A rotary table's worm has to be shifted along its axis to take up tooth play, and this part carries its thrust bearings and makes that shift. The datum is a shoulder in the housing: inward runs a 50 H7 bore 30 mm long (26 mm along its underside), outward a 70 mm recess. Two 30203 taper bearings (17 × 40 × 13.25) sit back to back between the worm's shoulder, 20 mm inward, and a 28 mm lock nut whose face is 10 mm outward. The shoulder has three M5 threads on a 60 mm circle at 90°, 210° and 330°. The worm must move up to 4 mm inward from here and lock anywhere, worked from outside. Peak thrust is 3.1 kN either way, in oil. Yearly need: 1,000.

Bearing seats and outside must run true to each other, so the sleeve is turned from heat-treated 42CrMo4 tube and ground concentric.

The bearings fill 26.5 of the 30 mm between shoulder and nut. The remaining 3.5 mm is a rib with a 34 mm bore; both outer rings bear on it, so the nut preloads the pair. The seats are 39.97 mm for a press fit.

The outside is 49.97 mm, which slides in the bore even after the pressed rings swell it slightly. Behind its lead-in chamfer it is guided over 23 mm at the start and 26 to 27 mm when fully shifted.

A flange 69 mm across and 6 mm thick stands 4 mm off the housing's shoulder. Three clearance holes take screws that pull it in, and three M5 threads between them take screws that push against the shoulder. Tightened against each other, they lock the sleeve at any point.

CAD program (OpenSCAD, mm):

```openscad
// Worm sleeve. z = 0 is the flange's outer face, 10 mm outward of the housing's
// shoulder before any shift; z runs inward.
// SHOULDER_X (the worm's shoulder) and SLEEVE_X (the flange's outer face) are
// measured along the worm from the middle of its wheel, inward positive.

$fn = 192;

eps = 0.01;

M5 = 5;
M5_CLEAR = 5.5;

PRESS = 0.03;
LEAD_IN = 0.8;
TAPER_OD = 40;
TAPER_W = 13.25;
SLEEVE_RIB = 3.5;
SHOULDER_X = -40;
SLEEVE_X = -70;
SLEEVE_D = 50;
SLEEVE_L = 34;
SLEEVE_BORE = 34;
SLEEVE_FLANGE_D = 69;
SLEEVE_FLANGE_T = 6;
SLEEVE_PLAY = 0.03;  // the pressed cups take up a third of it
RIB_END = SHOULDER_X - TAPER_W - SLEEVE_X;
SCREW_CIRCLE = 60;
PULL_START = 90;
PUSH_START = 30;

module drill(d, count, start) {
    for (k = [0 : count - 1])
        rotate([0, 0, start + 360 * k / count])
            translate([SCREW_CIRCLE / 2, 0, -eps])
                cylinder(d = d, h = SLEEVE_FLANGE_T + 2 * eps);
}

module body() {
    outer = (SLEEVE_D - SLEEVE_PLAY) / 2;
    seat = (TAPER_OD - PRESS) / 2;
    rib = SLEEVE_BORE / 2;

    rotate_extrude()
        polygon([
            [seat + LEAD_IN, 0],
            [SLEEVE_FLANGE_D / 2, 0],
            [SLEEVE_FLANGE_D / 2, SLEEVE_FLANGE_T],
            [outer, SLEEVE_FLANGE_T],
            [outer, SLEEVE_L - LEAD_IN],
            [outer - LEAD_IN, SLEEVE_L],
            [seat + LEAD_IN, SLEEVE_L],
            [seat, SLEEVE_L - LEAD_IN],
            [seat, RIB_END],
            [rib, RIB_END],
            [rib, RIB_END - SLEEVE_RIB],
            [seat, RIB_END - SLEEVE_RIB],
            [seat, LEAD_IN]
        ]);
}

// shifted and locked by push and pull screws
difference() {
    body();
    drill(M5_CLEAR, 3, PULL_START);
    drill(M5, 3, PUSH_START);
}
```
